Where a drone's suspension line may brush a building, a clear wheel turns about the line and rolls instead of scraping. Design the wheel's centre. Distances run back from the face that carries the discs.

- Two ball bearings, 6 × 13 × 5 mm, sit side by side from 0 to 10 mm on a fixed pin.
- Behind 10 mm the pin is 8 mm thick and doesn't turn.
- The inner rings, 8.2 mm across, stand still and must not be touched.
- Two discs, 4 mm thick together, with a 10.5 mm bore, are held on the face by M2.5 × 8 screws.
- The rim takes up to 40 N toward the pin.
- Rain and dust; 20 a year.

The bearings need a true 13 mm seat square to the disc face, so the hub is turned from 6061 with both cut in one chucking. 

The seat is 10 mm deep, exactly two bearings. A 10.5 mm bore behind it leaves a shoulder that meets only the outer ring and clears the 8 mm pin by 1.25 mm all round. The disc's own 10.5 mm bore closes the front, so no circlip is needed.

Three M2.5 holes lie on a 9 mm radius. In a 23 mm body that leaves 1.25 mm of metal on both sides of each screw. They have 6 mm of thread, and the screws use 4 mm.

The hub is 19 mm long, with a 3 mm chamfer at the back. A 40 N push at the discs puts about 76 N on the front bearing, which is little for its size.

The part in build123d (millimetres):

```python
"""Guard hub."""

import math
from build123d import *

BEARING_686 = (6, 13, 5)
WHEEL_HUB_D, WHEEL_LIP, WHEEL_BORE, WHEEL_SCREW_R, WHEEL_THREAD = 23, 9, 10.5, 9, 6
Z = Vector(0, 0, 1)


def peg(start, way, d, length):
    """A cylinder from a point along a direction, to be added or taken away."""
    return Solid.make_cylinder(d / 2, length, Plane(Vector(start), z_dir=Vector(way)))


def turned(points):
    """The half section of a turned piece from its corners (radius, z)."""
    with BuildSketch(Plane.XZ) as half:
        Polygon(*points, align=None)
    return half.sketch


def ring(radius, angles):
    return [(radius * math.cos(math.radians(a)), radius * math.sin(math.radians(a))) for a in angles]


WHEEL_SCREWS = ring(WHEEL_SCREW_R, (90, 210, 330))
WHEEL_HUB_L = WHEEL_LIP + 2 * BEARING_686[2]

r, seat = WHEEL_HUB_D / 2, BEARING_686[1] / 2
with BuildPart() as hub:
    revolve(turned([(WHEEL_BORE / 2, -WHEEL_HUB_L), (r - 3, -WHEEL_HUB_L), (r, 3 - WHEEL_HUB_L), (r, 0), (seat + 0.3, 0), (seat, -0.3), (seat, WHEEL_LIP - WHEEL_HUB_L), (WHEEL_BORE / 2, WHEEL_LIP - WHEEL_HUB_L)]), Axis.Z)
    add([peg((x, y, 0), -Z, 2.5, WHEEL_THREAD + 2) for x, y in WHEEL_SCREWS], mode=Mode.SUBTRACT)  # M2.5

result = hub.part
```
